Our toy beetle has no wheels. It stands on ten small feet, and a spinning weight shakes it about 75 times a second. Your part is those feet. They must turn the shaking into forward creep on a smooth table.

The toy weighs 0.14 N and the shaking adds or removes up to 0.23 N. Datum: x forward from the waist, z up from the body's widest line. The part is shut in a tray between a flat backing at z −6.1 and a plate from z −7.1 to −8.2. The tray has a field of 20.9 × 14.1 mm centred at x −12.8, then a 3.5 mm neck to a 3.5 × 14.1 mm bar at x 7.5. The plate has slots 2.6 mm wide and 2.9 mm long at x −21.8, −16, −10.2, −4.4 and 7.2, y ±5.3. Between the slots it has eight pips, 0.3 mm high. Two bosses for the plate's pins, 3.8 mm across, stand in the tray's field at x −17.2 and −8.4, y 0.

The body stands 4.5° nose down. The table lies 8.7 mm below the plate at x −22 and 6.4 mm below it at x 7. Yearly number: 200,000.

To creep, each foot must bend and push when loaded, then slip forward when unloaded. So the feet are slanted pegs, leaning 22° from upright with their tips to the tail. All ten grow from one pad, moulded in Shore A 70 TPE and drawn along the slant, so nothing is undercut.

The pegs taper from 2.1 to 1.7 mm. At a modulus of about 5.5 MPa, a rear peg under a tenth of the weight bends 0.3 mm. A much softer grade would let the toy sag. The pegs shorten toward the front, so that all the ball tips touch the table with the nose down.

The pad is 0.9 mm thick in a 1 mm space, and the plate's pips sink 0.2 mm into it and hold it up. It is open in the middle for the two bosses. At its sides 0.3 mm is free; in front and behind, its slanted edges leave about 0.15 mm. A 2.7 mm boss at each peg's root fills its 2.6 mm slot, so the peg bends below the plate and not inside it.

The part in build123d (millimetres):

```python
"""Peg pad. It is built with z = 0 at its top, which is the brief's z −6.1; x and y are the brief's."""

import functools
import math
from build123d import *

GIRTH_HEIGHT = 15.1  # of the body's widest line above the table, at the waist
PITCH = 4.5  # it stands nose down on its pegs
PLAY = 0.2  # chamfer on the bosses' ends
KEEL = -8.2  # the flat underside
FRAME_TOP, FRAME_THICK = -4.9, 1.2
PEG_X, PEG_PITCH, PEG_PLACES = -22, 5.8, (0, 1, 2, 3, 5)  # none at the waist
PEG_Y, PEG_ROOT, PEG_TIP, PEG_LEAN = 5.3, 1.05, 0.85, 22
PAD_THICK, PAD_RAIL, PAD_CORNER = 0.9, 2.9, 0.6
PEG_BOSS = 2.7  # fills the peg's hole in the belly plate
PLATE_THICK = 1.1
SLANT = Vector(math.tan(math.radians(PEG_LEAN - PITCH)), 0, 1)  # up the pegs, for each mm of height
PAD_TOP = FRAME_TOP - FRAME_THICK
PAD_MIDDLE = PAD_TOP - PAD_THICK / 2
STANCE = Pos(0, 0, GIRTH_HEIGHT) * Rot(0, PITCH, 0)


def spike(base, tip, base_r, tip_r):
    """A peg: a cone with a ball tip."""
    way = Vector(tip) - Vector(base)
    lean = math.asin((base_r - tip_r) / way.length)
    with BuildPart() as cone:
        with BuildSketch(Plane.XZ):
            with BuildLine():
                flank = (tip_r * math.cos(lean), way.length + tip_r * math.sin(lean))
                Polyline((0, way.length + tip_r), (0, 0), (base_r, 0), flank)
                RadiusArc(flank, (0, way.length + tip_r), -tip_r)
            make_face()
        revolve(axis=Axis.Z)
    return cone.part.moved(Plane(base, x_dir=way.cross(Vector(0, 0, 1)).cross(way) if way.X or way.Y else (1, 0, 0), z_dir=way).location)


def peg_x(place, z=PAD_MIDDLE):
    return PEG_X + place * PEG_PITCH + (z - KEEL) * SLANT.X


def rails(grow=0, z=PAD_MIDDLE):
    """Plan of the pad: a field over eight pegs, a neck, a bar over the front two."""
    first, last, front = (peg_x(PEG_PLACES[k], z) for k in (0, -2, -1))
    width = PAD_RAIL + 2 * grow
    with BuildSketch() as plan:
        with Locations(((first + last) / 2, 0)):
            RectangleRounded(last - first + width, 2 * PEG_Y + width, width / 2)
        with Locations(((last + front) / 2, 0)):
            Rectangle(front - last, width)
        with Locations((front, 0)):
            SlotCenterToCenter(2 * PEG_Y, width, rotation=90)
        fillet([v for v in plan.vertices() if abs(abs(v.Y) - width / 2) < 0.01], PAD_CORNER)
    return plan.sketch


def rails_window():
    """The opening between the rails."""
    first, last = peg_x(PEG_PLACES[0]), peg_x(PEG_PLACES[-2])
    return Pos((first + last) / 2, 0) * RectangleRounded(last - first - PAD_RAIL, 2 * PEG_Y - PAD_RAIL, PAD_CORNER, mode=Mode.PRIVATE)


def peg_ends(place, side):
    """A peg's root inside its boss, and the centre of its tip, from the pad's top; the tips all touch the floor."""
    way, root = -SLANT.normalized(), Vector(peg_x(place, KEEL), side * PEG_Y, KEEL)
    length = ((STANCE * Pos(root)).position.Z - PEG_TIP) / math.cos(math.radians(PEG_LEAN))
    return [root + way * along - Vector(0, 0, PAD_TOP) for along in (-PLATE_THICK / 2, length)]


@functools.cache
def make_peg_pad():
    with BuildPart() as pad:
        # two rails, a neck and a bar, which lie in the tray, above the plate
        with BuildSketch(Pos(PAD_THICK / 2 * SLANT.X, 0)):
            add(rails())
            add(rails_window(), mode=Mode.SUBTRACT)
        extrude(amount=-PAD_THICK * SLANT.length, dir=SLANT.normalized())
        # a boss on each peg, as deep as the plate
        with BuildSketch():
            with Locations(*[(peg_x(place, PAD_TOP), side * PEG_Y) for place in PEG_PLACES for side in (1, -1)]):
                Circle(PEG_BOSS / 2)
        extrude(amount=(KEEL - PAD_TOP) * SLANT.length, dir=SLANT.normalized())
        chamfer(pad.edges().group_by(Axis.Z)[0], PLAY)
        add([spike(*peg_ends(place, side), PEG_ROOT, PEG_TIP) for place in PEG_PLACES for side in (1, -1)])
    return pad.part


result = make_peg_pad()
```
